Behind a robot's elbow sit the gripper valves and the slack loops of its cables and hoses, and they need a common cover against coolant and chips. The seat is flat, about 175 mm wide; from its datum, with y up, it runs from y = −86 to 95 mm. M4 threads lie at (±78, ±35) and (0, 88). The valve block is 88 mm wide, lies between y = 31 and 72, and stands 112 mm high. A 12 mm hose bundle makes the largest loop: it reaches 193 mm out from the seat at y = −11, and 49 mm to the side. The loop must move freely, since the wrist draws 245 mm from it. Two 5 mm cables loop wider: 58 mm, one to each side, at 136 mm from the seat. Each of 1,500 robots a year has one cover.

The loops decide the depth and the width, not the valves. I take a box of 140 x 160 mm at the rim and 214 mm deep on its axis, moulded in ABS with a 3 mm wall. That leaves about 20 mm in front of the hoses and 12 mm beside them, but only 4 mm beside the two cables, after the draft has taken its share.

At this depth the draft matters: 2° narrows the box by about 7 mm a side. Less would make it drag on the core; at 4° it would touch the cables. The end face slopes, deeper at the bottom than at the top, and the edges have a 10 mm radius.

The box has no openings, since all lines come through the seat. Five ears, 16 mm wide and 5 mm thick, reach the threads; the top one overhangs the seat by 1 mm. Steel sleeves in their 6.5 mm holes carry the screws' preload. The gate is on the lower rim.

CAD program (CadQuery, mm):

```python
"""Valve cover."""

import math
import cadquery as cq

DRAFT = 2  # degrees, on castings and mouldings
COVER_WALL, EAR_WIDTH, EAR_T = 3, 16, 5
SLEEVES = {4: (6, 9), 5: (7, 11), 6: (8, 13)}
SLEEVE_PLAY = 0.5


def corners(width, height, x=0, y=0):
    return tuple((x + i * width / 2, y + j * height / 2) for i, j in ((1, 1), (-1, 1), (-1, -1), (1, -1)))


RED_SIZE, RED_LENGTH, RED_SCREWS = (140, 160), 214, (*corners(156, 70), (0, 88))
TOP_SLOPE = 0.2


def faceted(size, height, radius, wall=0):
    """A drafted block on z = 0 with a sloping top and rounded edges. With wall: the room inside it."""
    low = -1 if wall else 0
    lean = math.radians(DRAFT)
    inset = wall / math.cos(lean) + low * math.tan(lean)
    top = height - wall * math.hypot(1, TOP_SLOPE)
    reach = size[1]
    profile = (
        cq.Workplane("YZ")
        .polyline([(-reach, low), (reach, low), (reach, top - TOP_SLOPE * reach), (-reach, top + TOP_SLOPE * reach)])
        .close()
        .extrude(size[0], both=True)
    )
    return (
        cq.Workplane("XY", origin=(0, 0, low))
        .rect(size[0] - 2 * inset, size[1] - 2 * inset)
        .extrude(height + 40, taper=DRAFT)
        .intersect(profile)
        .edges("not <Z")
        .fillet(radius - wall)
    )


def ears(body, points, reach=18):
    """Screw ears on the rim, each tied back toward the cover's middle."""
    x0, y0 = (sum(p[i] for p in points) / len(points) for i in (0, 1))
    for x, y in points:
        angle = math.atan2(y0 - y, x0 - x)
        ear = (
            cq.Workplane("XY")
            .center(x + reach / 2 * math.cos(angle), y + reach / 2 * math.sin(angle))
            .slot2D(reach + EAR_WIDTH, EAR_WIDTH, math.degrees(angle))
            .extrude(EAR_T, taper=DRAFT)
        )
        body = body.union(ear)
    return body


# Behind the elbow, over the gripper valves and the slack loops of the cables and hoses.
outer = ears(faceted(RED_SIZE, RED_LENGTH, 10), RED_SCREWS, 10)
room = faceted(RED_SIZE, RED_LENGTH, 10, COVER_WALL)
sleeve_holes = (
    cq.Workplane("XY", origin=(0, 0, -1))
    .pushPoints(RED_SCREWS)
    .circle((SLEEVES[4][0] + SLEEVE_PLAY) / 2)
    .extrude(EAR_T + 2)
)

result = outer.cut(room).cut(sleeve_holes)
```
